Four rigid fingers of a prosthetic hand turn on one steel shaft, and this bearing carries the shaft in each of two aluminium frame plates.

- Shaft: ground, 4.94 mm.
- Plates: 3 mm and 4 mm thick, each with a reamed 6.5 mm hole. The same part serves both.
- The parts on the shaft push sideways against the plates' inner faces and must not rub on the aluminium. There is 0.5 mm of room for this between plate and gear.
- Motion: swings of 41.5° at up to 45°/s.
- Radial load on the worse one: about 340 N at full grip, 640 N when the hand is forced open.
- Grease is allowed; there is no seal.
- 2,000 a year.

Slow swings under high load suit a plain bearing, and a ball bearing of this bore would need a larger hole. I turn it from phosphor bronze, with bore and seat cut in one chucking so that they run true.

The body is 3 mm long, which fills the thinner plate and also fits the thicker one. A flange of 8.5 x 0.5 mm takes the side thrust and keeps steel off the aluminium. With the flange, the bore is 3.5 mm long, and 3.3 mm of it carries, behind the chamfer at its mouth: 340 N / (5 x 3.3 mm) is about 21 MPa, and a forced opening gives 39 MPa.

The seat is 6.53 mm, a press of 0.03 mm. That closes the bore a little, so I cut it to 5.00 mm; of the 0.06 mm of play, about half is left. A chamfer on the outer end leads it into the plate.

The model, in FreeCAD:

```python
"""Knuckle bush."""

import FreeCAD as App
import Part
from FreeCAD import Vector

TURNED_PRESS = 0.03              # the seat is this much over its reamed hole
EDGE = 0.3                       # lead-in chamfer
PLATE_T = 3
SHAFT_D = 5
BUSH_D = 6.5
BUSH_FLANGE = 8.5
BUSH_LIP = 0.5


def half_section(*corners):
    """The half section of a turned piece from (diameter, z) or (diameter, z, chamfer)."""
    points, spots = [], [Vector(corner[0] / 2, 0, corner[1]) for corner in corners]
    for corner, before, spot, after in zip(corners, spots[-1:] + spots, spots, spots[1:] + spots[:1]):
        points += [spot + (other - spot).normalize() * corner[2] for other in (before, after)] if len(corner) == 3 else [spot]
    return Part.Face(Part.makePolygon(points + points[:1]))


def turned(*corners):
    return half_section(*corners).revolve(Vector(0, 0, 0), Vector(0, 0, 1), 360)


d = BUSH_D
bore = SHAFT_D
length = PLATE_T
flange = BUSH_FLANGE
lip = BUSH_LIP
press = TURNED_PRESS

result = turned((bore, -lip, 0.2), (flange, -lip), (flange, 0), (d + press, 0), (d + press, length, EDGE), (bore, length))
Part.show(result)
```
